- Steadies the lower end of a slim milling spindle, whose top is held in a clamp.
- Datum: the spindle's axis, at the lower end of its case.
- The case is 27.99 mm across and slides in from below, or the collar over it. The clamp grips it from 127 to 173 mm up.
- In front, a plate 36 mm wide has its rear face 18 mm from the axis. Two M3 screws come through it, 13 mm to each side and 7 mm up, and reach 5 mm past it.
- Behind, the head travels over fixed screw heads that come to within 18.3 mm of the axis.
- The cutter's tip is 30 mm below the case and is pushed sideways with 10 N.
- The user watches the cutter past this spot, so nothing should stand out beside the plate.
- 150 a year.

With the clamp as pivot, 10 N at the tip becomes about 13 N here, so the collar needs a close bore rather than strength. I mill it from 6061 as a closed ring, 22 mm long, with a 28 mm bore. The bore is finished to H7 (0 to +0.021 mm), which leaves 0.01 to 0.03 mm of play on the case. A 0.5 mm chamfer at the top helps it over the case.

The outside is 36 mm wide, flush with the plate, which leaves 4 mm of wall on each side of the spindle. It reaches 17 mm behind the axis, 1.3 mm short of the fixed screw heads.

The threads are the tight spot. In front of the bore's middle there are only 4 mm of metal, too little for an M3 thread 6 mm deep. At 13 mm to the side the bore has curved away, and about 1.8 mm remain between it and the end of the tap drill. The collar isn't split, since the clamp above already holds the spindle.

The part in build123d (millimetres):

```python
"""Nose collar. x points down, y to the right and z to the front; the brief's datum, on the spindle's axis at the lower end of its case, is at (253, 0, 56)."""

import math
from functools import cache
from build123d import *

Z_POST_H = 38
NECK_W = 36
NOSE_U = (231, 253)
SPINDLE_D = 28
SPINDLE_H = 56
HEAD_H = 2 * SPINDLE_H - Z_POST_H
NOSE_SCREW = (246, 13)
PITCH = {3: 0.5, 4: 0.7, 5: 0.8, 6: 1, 8: 1.25}
CORE = {3: 2.5, 4: 3.3, 5: 4.2, 6: 5, 8: 6.8}
LEAD_IN = 0.5
FACING = {"+z": (0, 0, 0), "-z": (180, 0, 0), "+x": (0, 90, 0), "-x": (0, -90, 0), "+y": (-90, 0, 0), "-y": (90, 0, 0)}


def on(face, points):
    """Places on a face that looks the named way: z points out of the metal."""
    return [Location(tuple(p), FACING[face]) for p in points]


def both(value):
    return (-value, value)


def at_z(points, z):
    return [(x, y, z) for x, y in points]


def block(x, y, z, radius=0, mode=Mode.ADD):
    """A box between pairs of limits; radius rounds its upright corners."""
    with BuildPart() as box:
        with Locations((sum(x) / 2, sum(y) / 2, sum(z) / 2)):
            Box(abs(x[1] - x[0]), abs(y[1] - y[0]), abs(z[1] - z[0]))
        if radius:
            fillet(box.edges().filter_by(Axis.Z), radius)
    add(box.part, mode=mode)


def turned(profile, places=(Location(),), mode=Mode.ADD):
    """A round body from (radius, z) points, at each place."""
    with BuildPart() as body:
        with BuildSketch(Plane.XZ):
            Polygon(*profile, align=None)
        revolve(axis=Axis.Z)
    add([place * body.part for place in places], mode=mode)


def blind_tapped(places, m, depth):
    """Thread to depth, with the tap drill three pitches deeper."""
    core, floor = CORE[m] / 2, depth + 3 * PITCH[m]
    turned([(0, 0), (m / 2, 0), (m / 2, -depth), (core, -depth), (core, -floor), (0, -floor - core * math.tan(math.radians(20)))], places, Mode.SUBTRACT)


def bored(places, d, depth):
    """A seat with a lead-in chamfer."""
    turned([(0, 0), (d / 2 + LEAD_IN, 0), (d / 2, -LEAD_IN), (d / 2, -depth), (0, -depth)], places, Mode.SUBTRACT)


NOSE_HOLES = [(NOSE_SCREW[0], v) for v in both(NOSE_SCREW[1])]


@cache
def make_nose_collar():
    with BuildPart() as part:
        block(NOSE_U, both(NECK_W / 2), (Z_POST_H + 1, HEAD_H))
        bored(on("-x", [(NOSE_U[0], 0, SPINDLE_H)]), SPINDLE_D, NOSE_U[1] - NOSE_U[0])
        blind_tapped(on("+z", at_z(NOSE_HOLES, HEAD_H)), 3, 6)
    return part.part


result = make_nose_collar()
```
